- Closes the front of an oil-filled thruster and houses its pressure-balancing piston.
- Datum: the body tube's end face; forward is positive. Tube: 50 mm outside, bore 45 to 9 deep, seal bore 44 from 10.5 to 18 deep. A 3 mm ring lies on the face.
- Three M3 countersunk screws through the tube, 5 deep, at 30°, 150° and 270°. Leads inside must not twist on closing.
- Drive module, 33.8 mm across, reaches to +3.6 and sheds its heat here.
- Piston for a 33 mm bore travels between +19 and +33. Its 6 mm pin shows outside. Ahead of it: a conical spring, 30 to 14 mm, 8.5 long when pressed.
- Disc 33.8 x 1 under a 34 mm bore ring stops the piston at +19. The ring's 9 mm gap faces the cable gland, whose 7 mm stud stands 1 mm into the bore.
- Cable gland M10x1, shell 17.5 mm, at +13, 0°. M4 filling screw at 90°.
- Oil: up to 1.5 bar above the sea.
- 48 a year.

Because the oil follows the sea, depth does not load this wall; heat and sealing shape it. I turn it from 6061-T6 bar. The 34 mm bore leaves 0.1 mm of oil round the drive module, so the heat passes straight into metal that the sea cools.

A screwed nose would twist the leads, so a plain 44.94 mm pilot is pushed in. The O-ring groove lies further in than the screws, and their threaded holes are blind. At 1.5 bar the oil pushes with 0.15 × 1,520 = 230 N, or 76 N a screw.

Ahead of the 33 mm piston bore the room narrows with the spring, from 31 to 15 mm, so the outside can taper at 45° to a tip about 15 mm across. Two 2 mm holes let the sea in beside the pin's 6.2 mm bore. The gland's flat seat leaves 6 mm of wall, which is six threads.

CAD program (build123d, mm):

```python
"""Nose cap. The tube's end face lies at z = -162, and forward is -z."""

import math
from typing import NamedTuple
from build123d import *

def sin(degrees):
    return math.sin(math.radians(degrees))


def cos(degrees):
    return math.cos(math.radians(degrees))


def tan(degrees):
    return math.tan(math.radians(degrees))


SIDES = (-1, 1)
UP = (0, 0, 1)
COARSE = {2: 0.4, 2.5: 0.45, 3: 0.5, 4: 0.7, 5: 0.8, 6: 1, 8: 1.25, 10: 1.5}  # ISO 261 pitches
LEAD_IN = 0.5
PLAY = 0.06  # on the diameter of a sealed spigot
POD_D = 50
POD_R = POD_D / 2
RING_GROOVE_W = 2
SPIGOT_L = 15
TUBE_NOSE = -162
NOSE_RING_T = 3
NOSE_SHOULDER = TUBE_NOSE - NOSE_RING_T
DOME_Z = -178
DOME_R = 24
NOSE_TIP = -206
NOSE_CONE = 45
PIN_D = 6
NOSE_PILOT_D, NOSE_PILOT_L, NOSE_SCREW_AT, NOSE_SCREW_ANGLES = 45, 8.5, 5, (30, 150, 270)  # the nose is pushed straight on, so its leads don't twist
NOSE_SEAL_D, NOSE_GROOVE_D, NOSE_GROOVE_AT, NOSE_BORE, NOSE_STEP = 44, 41.6, 11, 34, -181
COMPENSATOR_D = 33
COMPENSATOR_STROKE = 9
SEA_PORT_D = 2
SEA_PORT_R = 5.2
PISTON_T = 5
PISTON_PLAY = 0.1
SPRING_ROOM_D = 15
SPRING_MOUTH_D = 31
SPRING_FLOOR = -203.5
WIRE_GUARD_T = 1
GUARD_RING_D = 35.7
GUARD_RING_T = 1.5
BOOT_Z = -175
BOOT_SEAT = 23
BOOT_D = 18
BOOT_THREAD = 10
BOOT_STUD = 7
FILL_ANGLE = 90
FILL_SEAT = 23
FILL_SEAT_D = 9
SLIDE_PLAY = 0.2
ABOVE = (Align.CENTER, Align.CENTER, Align.MIN)


def cut(size=LEAD_IN):
    return chamfer, size


def arc(radius):
    return fillet, radius


def outline(points, plane=Plane.XY):
    """A closed outline; a third item on a point breaks or rounds that corner."""
    turn = sum(a[0] * b[1] - b[0] * a[1] for a, b in zip(points, points[1:] + points[:1]))
    with BuildSketch(plane) as sketch:
        Polygon(*[p[:2] for p in (points if turn > 0 else points[::-1])], align=None)
        for x, y, *edge in points:
            for treat, size in edge:
                treat(sketch.vertices().sort_by_distance((x, y, 0))[0], size)
    return sketch.sketch


def half_section(points):
    """The half section of a round piece, from (diameter, z) points."""
    return outline([(d / 2, *rest) for d, *rest in points], Plane.XZ)


class Bore(NamedTuple):
    """A drilled hole: its mouth, its way, and its depth at full diameter."""

    at: tuple
    along: tuple
    d: float
    depth: float
    thread: float = 0
    pitch: float = 0
    sink: float = 0
    reamed: bool = False


def tapped(at, along, d, thread, depth=None, pitch=None):
    pitch = pitch or COARSE[d]
    return Bore(at, along, d, depth or thread + 3 * pitch, thread, pitch)


def holes(bores):
    """The rooms that these holes take, each with its drill's point."""
    rooms = []
    for b in bores:
        core = b.d - b.pitch if b.depth > b.thread else b.d
        mouth = [(b.sink, 1), (b.sink, 0), (b.d, (b.d - b.sink) / 2)] if b.sink else [(b.d, 0)]
        step = [(b.d, -b.thread), (core, -b.thread)] if core < b.d else []
        points = [(0, mouth[0][1]), *mouth, *step, (core, -b.depth), (0, -b.depth - 0.3 * core)]
        face = Face(Wire.make_polygon([(d / 2, 0, z) for d, z in points]))
        rooms.append(Solid.revolve(face, 360, Axis.Z).moved(Plane(b.at, z_dir=-Vector(b.along)).location))
    return rooms


def radial(radius, angle, z):
    """Mouth and way of a hole that is drilled toward the z axis."""
    return (radius * cos(angle), radius * sin(angle), z), (-cos(angle), -sin(angle), 0)


def seat(b, lift=0):
    """Where a screw stands in this hole."""
    return Plane(b.at, z_dir=-Vector(b.along)).location * Pos(0, 0, lift)


BOOT_HOLE = tapped(*radial(BOOT_SEAT, 0, BOOT_Z), BOOT_THREAD, BOOT_STUD + 1, BOOT_STUD + 1, 1)
FILL_HOLE = tapped(*radial(FILL_SEAT, FILL_ANGLE, BOOT_Z), 4, 8, 8)
SEA_PORTS = [Bore((0, s * SEA_PORT_R, NOSE_TIP), UP, SEA_PORT_D, SPRING_FLOOR - NOSE_TIP) for s in SIDES]
NOSE_HOLES = [tapped(*radial((NOSE_PILOT_D - PLAY) / 2, a, TUBE_NOSE + NOSE_SCREW_AT), 3, 3.2, 4) for a in NOSE_SCREW_ANGLES]
PIN_BORE, NOSE_MOUTH = PIN_D + 2 * PISTON_PLAY, TUBE_NOSE + SPIGOT_L
COMPENSATOR_FLOOR, GUARD_RING_Z = NOSE_STEP - PISTON_T - COMPENSATOR_STROKE, NOSE_STEP + WIRE_GUARD_T

pilot, land, groove = NOSE_PILOT_D - PLAY, NOSE_SEAL_D - PLAY, TUBE_NOSE + NOSE_GROOVE_AT
corner, ring_end = DOME_Z - POD_R * tan(NOSE_CONE / 2), GUARD_RING_Z + GUARD_RING_T + 0.1
with BuildPart() as part:
    revolve(half_section([(0, NOSE_TIP), (POD_D - 2 * (corner - NOSE_TIP) * tan(NOSE_CONE), NOSE_TIP), (POD_D, corner, arc(DOME_R)), (POD_D, NOSE_SHOULDER), (pilot, NOSE_SHOULDER),
                          (pilot, TUBE_NOSE + NOSE_PILOT_L, cut(0.3)), (land, TUBE_NOSE + NOSE_PILOT_L), (land, groove), (NOSE_GROOVE_D, groove),
                          (NOSE_GROOVE_D, groove + RING_GROOVE_W), (land, groove + RING_GROOVE_W), (land, NOSE_MOUTH, cut()), (0, NOSE_MOUTH)]))
    revolve(half_section([(0, NOSE_TIP), (PIN_BORE, NOSE_TIP), (PIN_BORE, SPRING_FLOOR), (SPRING_ROOM_D, SPRING_FLOOR), (SPRING_MOUTH_D, COMPENSATOR_FLOOR),
                          (COMPENSATOR_D, COMPENSATOR_FLOOR), (COMPENSATOR_D, NOSE_STEP + SLIDE_PLAY - 1), (NOSE_BORE, NOSE_STEP + SLIDE_PLAY), (NOSE_BORE, GUARD_RING_Z), (GUARD_RING_D, GUARD_RING_Z),
                          (GUARD_RING_D, ring_end), (NOSE_BORE, ring_end), (NOSE_BORE, NOSE_MOUTH - LEAD_IN),
                          (NOSE_BORE + 2 * LEAD_IN, NOSE_MOUTH), (0, NOSE_MOUTH)]), mode=Mode.SUBTRACT)
    for port, d in ((BOOT_HOLE, BOOT_D), (FILL_HOLE, FILL_SEAT_D)):
        with Locations(seat(port)):
            Cylinder(d / 2, POD_R, align=ABOVE, mode=Mode.SUBTRACT)
    add(holes([BOOT_HOLE, FILL_HOLE, *SEA_PORTS, *NOSE_HOLES]), mode=Mode.SUBTRACT)

result = part.part
```
